In two small peristaltic pumps, rollers press a silicone tube, 3 mm outside and 1 mm bore, against a round track. One design must serve both: track radius 17.5 mm with pins on a radius of 11.9 mm, and track radius 13.5 mm with pins on 7.9 mm. The tube is to be squeezed to 1.6 mm. Each roller turns on a fixed 3 mm steel dowel, between flanges 8 mm apart, and the nearest hub surface is 4.2 mm from the dowel's axis. Expect about 10 N from the tube and up to 600 rpm, without grease, since blood tubing is handled here. Nine go into each analyser, which makes ninety a year.

Track radius less pin radius is 5.6 mm in both pumps. Taking off the 1.6 mm of squeezed tube leaves a radius of 4 mm, so the roller is 8 mm across and clears the nearest hub by 0.2 mm.

It has to run dry on steel, which acetal does well, and it needs no separate bearing. The load is 10/(3 × 7.6) = 0.44 MPa, at a sliding speed of π × 3 × 10 = 94 mm/s. Both are mild for acetal.

The bore is 3.1 mm. Its radial play of 0.05 mm eases the squeeze a little, to 1.65 mm, which is still under the tube's two walls of 2 mm. The length of 7.6 mm leaves 0.4 mm between the flanges and is ample for the flattened tube.

Both outer edges have a 0.3 mm chamfer, so they don't cut into the silicone. Outside and bore are made in one chucking, because a roller that runs out would make the flow pulse.

CAD program (CadQuery, mm):

```python
"""Roller."""

import cadquery as cq

ROLLER_D = 8
ROLLER_BORE = 3.1
ROLLER_L = 7.6
ROLLER_EDGE = 0.3

roller = (
    cq.Workplane("XY")
    .circle(ROLLER_D / 2)
    .extrude(ROLLER_L)
    .faces("<Z or >Z")
    .edges()
    .chamfer(ROLLER_EDGE)  # leads the tube in
    .faces(">Z")
    .workplane()
    .hole(ROLLER_BORE)
)

result = roller
```
